On a welding robot's forearm, the supply lines end at a panel where the gun's own hoses and cables start, so that a damaged set can be changed there. The forearm has a flat side pad with two M8 threads, one 60 mm above the other. Measured out from the pad and up from the middle of those threads, the panel carries eight M16 bulkhead fittings that point forward: at 52, 96 and 140 mm out, both 103 and 11 mm up, and at 74 and 118 mm out, 57 mm up; their nuts bear on a plane 34 mm behind the threads. Each fitting has a 14 mm shank and an 8 mm nut, a caught hose may pull forward with 200 N at the outermost fitting, and 400 panels a year are needed.

A snatched hose bends the panel about its foot: 200 N × 140 mm = 28 N m. The foot is 96 mm wide, and its two screw holes leave 78 mm of that. In 4.76 mm mild steel that gives 28,000 / (78 × 4.76² / 6) = 95 MPa. Sheet of 3.04 mm would reach 233 MPa, right at yield.

The fittings set the upper limit. A 14 mm shank less an 8 mm nut leaves 6 mm for the panel, so 4.76 mm fits.

Panel and foot are one L, laser-cut and folded once. The panel is 202 mm high and reaches 172 mm out from the pad. The foot lies along the forearm, ahead of the panel, where its screws can be reached from the side.

The fittings' holes are 16.5 mm. The outer lower corner is rounded by 30 mm. The edges are broken by tumbling, and the piece is powder-coated.

The part in CadQuery (millimetres):

```python
"""Union panel, its back on z = 0: x points out from the forearm, y up, z forward.

The pad's face lies at x = 120, the middle of its two threads at y = -41, z = 34.
"""

import cadquery as cq

ARM_Z = -41
CLEAR = {3: 3.4, 4: 4.5, 5: 5.5, 6: 6.6, 8: 9, 10: 11, 12: 13.5, 16: 17.5, 24: 26}
BEND_R = 1.5  # thicknesses
STAY_T = 4.76
PANEL_FOOT = (290, 120, ARM_Z)
PANEL_SCREWS = ((-30, 0), (30, 0))
PANEL_X, PANEL_OUT, PANEL_Z = PANEL_FOOT[0] - 34, 292, (-106, 96)
UNION_THREAD = (16, 1.5)
AIR_UNIONS, WATER_UNIONS, WELD_POLES = (
    [(y, z) for y in ys]
    for z, ys in ((62, (172, 216, 260)), (16, (194, 238)), (-30, (172, 216, 260)))
)
PANEL_PORTS = AIR_UNIONS + WATER_UNIONS + WELD_POLES


def setback(t):
    """From the outside of a square bend to where the sheet is flat."""
    return t * (1 + BEND_R)


s = setback(STAY_T)
side, (low, high), half = PANEL_FOOT[1] + s, PANEL_Z, 48
corners = ((side, low, 6), (PANEL_OUT, low, 30), (PANEL_OUT, high, 14), (side, high, 14))

sheet = (
    cq.Workplane("XY")
    .polyline([(x, y) for x, y, _ in corners])
    .close()
    .pushPoints(PANEL_PORTS)
    .circle((UNION_THREAD[0] + 0.5) / 2)
    .extrude(STAY_T)
)
for x, y, r in corners:
    sheet = sheet.edges(cq.selectors.NearestToPointSelector((x, y, STAY_T / 2))).fillet(r)

bend = (
    cq.Workplane("YZ", origin=(side, ARM_Z, 0))
    .rect(2 * half, STAY_T, centered=(True, False))
    .revolve(90, (0, s), (1, s))
)

foot = (
    cq.Workplane("YZ", origin=(PANEL_FOOT[1], ARM_Z, s))
    .rect(2 * half, 54 - s, centered=(True, False))
    .pushPoints([(x, PANEL_FOOT[0] - PANEL_X - s) for x, _ in PANEL_SCREWS])
    .circle(CLEAR[8] / 2)
    .extrude(STAY_T)
    .edges("|X and >Z")
    .fillet(6)
)

result = sheet.union(bend).union(foot)
```
